Four things meet at the rear end of a wrist joint's motor shaft, and one small part has to connect them. The shaft is steel, turns at up to 3,030 rpm, and the joint may reach 100 °C.

From the shaft's shoulder, z 0, outward:

- shaft seat Ø15.024, z 0 to 4
- brake disc spring round the shaft, bore Ø17.3, reaching up to z 0.7 when free
- setting nut M26 × 0.75 for that spring, which needs thread from about z 2 to 7 and pulls with up to 94 N
- optical code disc, bore Ø21, outside Ø33, to be seated at z 7.7
- ball bearing 12 × 18 × 4, which steadies a tube inside the shaft and must not creep out

A circuit board lies at z 11.2. We need 6,000 a year.

Heat settles the material. The press fit on the shaft is only 0.024 mm. An aluminium hub would lose about 11 × 10⁻⁶ × 80 × 15 = 0.013 mm of it at 100 °C, while steel grows with the shaft and the bearing. 11SMnPb30 turns cleanly, which suits the fine thread.

The hub is one stepped ring, 9.5 mm high:

- A Ø17 foot stands on the shaft's shoulder inside the disc spring.
- The M26 × 0.75 rim begins at z 1.5, clear of the free spring.
- The rim's top at z 7.7 is the code disc's seat, and a Ø20.92 neck centres the disc.
- The neck's bore, Ø18.04, takes the bearing with room for adhesive. A groove 0.5 mm wide above it holds a retaining ring, in case the bond fails.

About 1 mm of wall remains beside that groove. The top ends 1.7 mm below the board.

The model, in build123d:

```python
"""Small encoder hub. The shaft's shoulder, z 0 in the brief, lies at z 23.8 here."""

from types import SimpleNamespace as Sizes
from build123d import *

WRIST_STEP = 94.65
SMALL = Sizes(
    name="Small", r=38.5, wall=3, port_r=37.5, out=48, port=WRIST_STEP - 48, mouth=41, cut=28, blend_top=41,
    rim=3, bolt=3, bolt_length=10, bolt_r=33, bolt_places=10, keyhole=6.8, twist=14, spigot_r=29, align_length=10,
    cap_top=62.5, cap_tilt=5, cap_crown=1.5, cap_edge=10, cap_wall=2, cap_screw_r=31, cap_screws={60: 25, 300: 25, 180: 40},
    gear_size=14, gear_r=35, seat=-22.5, brim=2, race=13, race_r=27, flex_r=18.1, ring_r=25, ring=6,
    gear_screw_r=32, gear_screws=8, gear_screw_length=25, ring_screw_r=22, ring_screws=8, ring_screw_length=16, ring_screw_z=-49.5,
    floor=-13.5, port_end=21, plate_r=28, plate=3, stator_r=25, stack=15, stack_top=2, turns=4, rotor_r=14, slots=12, poles=10, cup_wall=3.5,
    bearing="6803", journal_r=8.5, bearing_r=13, bearing_width=5, body_r=9.75, nose_r=7.5, cam_seat_r=7.75, flats=15.1, press=0.012,
    tube_r=6, tube_bearing="6701", tube_bearing_r=9,
    wave_r=12.85, wave_strip=0.25, seal_width=3, motor_seal_r=11.5, output_seal_r=10.5, brim_seal_r=29.5, spline_seal_r=19.5,
    spring=Sizes(outer=27.7, inner=17.3, strip=0.5, free=1, fitted=0.8, newtons=76), nut_thread=26,
    pin_r=21, pin_angle=150, post_r=24, lead_r=20.5, lead_angle=250, lead_hole=5.5, lead_notch=(7.5, 9), board_r=34, eye_r=30.5,
    plugs={"axis power": (8.5, 16.5, 270), "axis bus": (15.5, 6, 0), "port power": (20.5, 14.5, 270), "port bus": (24, -5.5, 0), "motor": (-1, -24, 90)},  # x, y, angle
)
DISC_SEAT = 31.5
HUB_TOP = 33.3
HUB_SEAT, HUB_UNDER, HUB_NECK = 23.8, 25.3, 2
TUBE_BEARING = 4
TUBE_BEARING_SEAT = 28
GROOVE_Z = TUBE_BEARING_SEAT + TUBE_BEARING
GROOVE_WIDTH = 0.5
GROOVE_DEPTH = 0.45
SLIP = 0.02
BOND = 0.04
CUT = Mode.SUBTRACT


def half_section(corners):
    """Corners (r, z), (r, z, chamfer) or (r, z, radius, "round") as a sketch to revolve about z."""
    with BuildSketch(Plane.XZ) as sketch:
        Polygon(*[c[:2] for c in corners], align=None)
        for r, z, *edge in corners:
            if edge:
                (fillet if edge[1:] else chamfer)(sketch.vertices().sort_by_distance((r, z, 0))[0], edge[0])
    return sketch.sketch


def turned(corners):
    with BuildPart() as part:
        revolve(half_section(corners), Axis.Z)
    return part.part


def ring(inner_r, outer_r, z0, z1):
    return turned([(inner_r, z0), (outer_r, z0), (outer_r, z1), (inner_r, z1)])


def encoder_hub_profile(s):
    """Of steel like the shaft and the wire tube's bearing, so that both fits stay as they are when warm. It is pressed home with retaining compound,
    and its rim is threaded for the brake's nut."""
    neck_r, rim_r, seat_r = s.journal_r + HUB_NECK - BOND, s.nut_thread / 2, s.tube_bearing_r + SLIP
    return [
        (s.nose_r, HUB_SEAT, 0.2), (s.journal_r, HUB_SEAT), (s.journal_r, HUB_UNDER), (rim_r, HUB_UNDER, 0.5), (rim_r, DISC_SEAT, 0.5),
        (neck_r, DISC_SEAT), (neck_r, HUB_TOP, 0.3), (seat_r, HUB_TOP, 0.3), (seat_r, TUBE_BEARING_SEAT), (s.nose_r, TUBE_BEARING_SEAT),
    ]


s = SMALL

with BuildPart() as part:
    revolve(half_section(encoder_hub_profile(s)), Axis.Z)
    add(ring(0, s.tube_bearing_r + GROOVE_DEPTH, GROOVE_Z, GROOVE_Z + GROOVE_WIDTH), mode=CUT)

result = part.part
```
